On a robot's turret a plastic hood covers controls on either side of the arm. Design the shelf under its left half. Datum: the slew axis, x to the left, y to the rear.

- It rests on a ledge from x = 64 to 148, y = ±100, bolted by three M10 at x = 128, y = −70, 0, 70. The tower's plate ends at x = 64.
- Hood's inside: an oval reaching x = 364, and from y = −308 to 441.
- Control box: M6 at (231, 12) and (231, 208). Radio receiver: M6 at (138, 310) and (242, 310). Plug socket: M8 at (215, 245). None can be reached from below.
- Hoses and wires come up between x = 107 and 161, y = 104 to 256.
- A lamp bracket, a side wall and three hood tabs are welded on. The wall is 3 mm steel and stands upright on the shelf at x = 101 to 104, from y = −268 to 405; at the ledge's rear end it is 238 mm high.
- Someone may lean on the outer edge with 1 kN.
- 150 a year.

Everything hangs out from a short ledge, so toward the side the shelf is a cantilever 212 mm long. A flat plate of 8 mm S355 carries it: 1 kN × 212 mm over the ledge's 200 mm gives 6 × 212,000 / (200 × 8²) = 99 MPa.

At the back the shelf hangs 310 mm past the ledge, and the hose window leaves only 42 mm of plate running straight to it. That strip can't carry the lean alone: the welded side wall does, with 6 × 310,000 / (3 × 238²) = 11 MPa, so the shelf mustn't be loaded there without it.

Being flat, it needs only laser cutting and tapping. The 8 mm also gives the M6 and M8 screws enough thread, so no nuts are needed underneath.

The outline starts at x = 65, 1 mm from the tower. It follows the hood's oval from y = −300 to 410 and reaches x = 360 at the side, so the hood's tabs can be welded near its edge.

The hose window fills the given space and has 15 mm corners, which spare the hoses and the plate. Three 11 mm holes leave the M10 bolts some play for lining up the hood.

The part in build123d (millimetres):

```python
"""Shelf left."""

import math
from build123d import *

def swung(point, angle, origin=(0, 0)):
    """A point of a link, once the link is turned by angle and set on origin."""
    c, s = math.cos(math.radians(angle)), math.sin(math.radians(angle))
    return origin[0] + point[0] * c - point[1] * s, origin[1] + point[0] * s + point[1] * c


def corners(x, y, centre=(0, 0)):
    return [(centre[0] + i * x, centre[1] + j * y) for i, j in ((1, 1), (-1, 1), (-1, -1), (1, -1))]


def oblong(x0, y0, x1, y1, r=0):
    return [(x0, y0, r), (x1, y0, r), (x1, y1, r), (x0, y1, r)]


CLEAR = {3: 3.2, 4: 4.5, 5: 5.5, 6: 6.6, 8: 9, 10: 11, 12: 13.5, 16: 17.5, 22: 23, 26: 27}
VALVE_SCREWS = corners(140, 22)
ARM_VALVES_AT = (215, 110)
CONTROL_BOX = (180, 112, 55)
TURRET_BOX_AT = (255, 110)
RECEIVER_AT, RECEIVER_SCREWS, HOOD_PLUG_AT = (190, 310), [(52, 0), (-52, 0)], (215, 245)
SHELF_T = 8
LEDGE_SCREWS = [(128, -70), (128, 0), (128, 70)]
SHELF = [(65, -300), (134, -287), (215, -243, 150), (312, -135, 200), (360, 20, 60), (360, 125, 60), (322, 265, 200), (246, 357, 100), (150, 410), (65, 410)]


def outline(points):
    """A face from corners (x, y), rounded corners (x, y, r) and eyes, which go anticlockwise."""
    count, spots = len(points), [Vector(*p[:2]) for p in points]
    radii, runs, edges = [p[2] if len(p) == 4 else 0 for p in points], [], []
    for k in range(count):
        step = spots[(k + 1) % count] - spots[k]
        out = step.normalized().rotate(Axis.Z, -math.degrees(math.acos((radii[k] - radii[(k + 1) % count]) / step.length)))
        runs.append([spots[k] + out * radii[k], spots[(k + 1) % count] + out * radii[(k + 1) % count], out.rotate(Axis.Z, 90)])
    for k, p in enumerate(points):
        before, after = runs[k - 1], runs[k]
        if len(p) == 3 and p[2]:
            back = p[2] * math.tan(math.radians(before[2].get_angle(after[2])) / 2)
            before[1], after[0] = spots[k] - before[2] * back, spots[k] + after[2] * back
        if len(p) > 2 and p[2]:
            edges.append(Edge.make_tangent_arc(before[1], before[2], after[0]))
    face = Face(Wire(edges + [Edge.make_line(a, b) for a, b, _ in runs if (b - a).length > 1e-6]))
    return face if face.normal_at().Z > 0 else -face


def disc(d, centre=(0, 0)):
    return Face(Wire.make_circle(d / 2, Plane((*centre, 0))))


def pad(face, start, end, plane=Plane.XY, mode=Mode.ADD):
    """Extrudes a sketch that lies on plane, from start to end along the plane's normal."""
    extrude(face.moved(plane.offset(start).location), end - start, dir=plane.z_dir, mode=mode)


def pocket(face, start, end, plane=Plane.XY):
    pad(face, start, end, plane, Mode.SUBTRACT)


def holes(d, centres, start=-2000, end=2000, plane=Plane.XY):
    extrude([disc(d, c).moved(plane.offset(start).location) for c in centres], end - start, dir=plane.z_dir, mode=Mode.SUBTRACT)


def shifted(points, by):
    return [(p[0] + by[0], p[1] + by[1]) for p in points]


def plate(points, t, *drilled, windows=()):
    """A flat piece: its outline, then (diameter, centres) for each size of hole."""
    with BuildPart() as piece:
        pad(outline(points), 0, t)
        for window in windows:
            pocket(outline(window), 0, t)
        for d, centres in drilled:
            holes(d, centres)
    return piece.part


def pair(point):
    return [point, (-point[0], point[1])]


def box_screws(size):
    """The two screws that hold an enclosure down, in lugs outside its seal."""
    return pair((size[0] / 2 + 8, 24)) if size is CONTROL_BOX else [(-62, size[1] / 2 + 8), (-20, -size[1] / 2 - 8)]


def turned_on(points, at, angle=90):
    return [swung(p, angle, at) for p in points]


SHELF_HOLE = oblong(107, 104, 161, 256, 15)  # for the hoses and wires that come up from below
hand = 1

tapped = (8, turned_on(VALVE_SCREWS, ARM_VALVES_AT)) if hand < 0 else (6, turned_on(box_screws(CONTROL_BOX), TURRET_BOX_AT) + shifted(RECEIVER_SCREWS, RECEIVER_AT))

result = plate(SHELF, SHELF_T, (CLEAR[10], LEDGE_SCREWS), tapped, *[(8, [HOOD_PLUG_AT])] * (hand > 0), windows=[SHELF_HOLE])
```
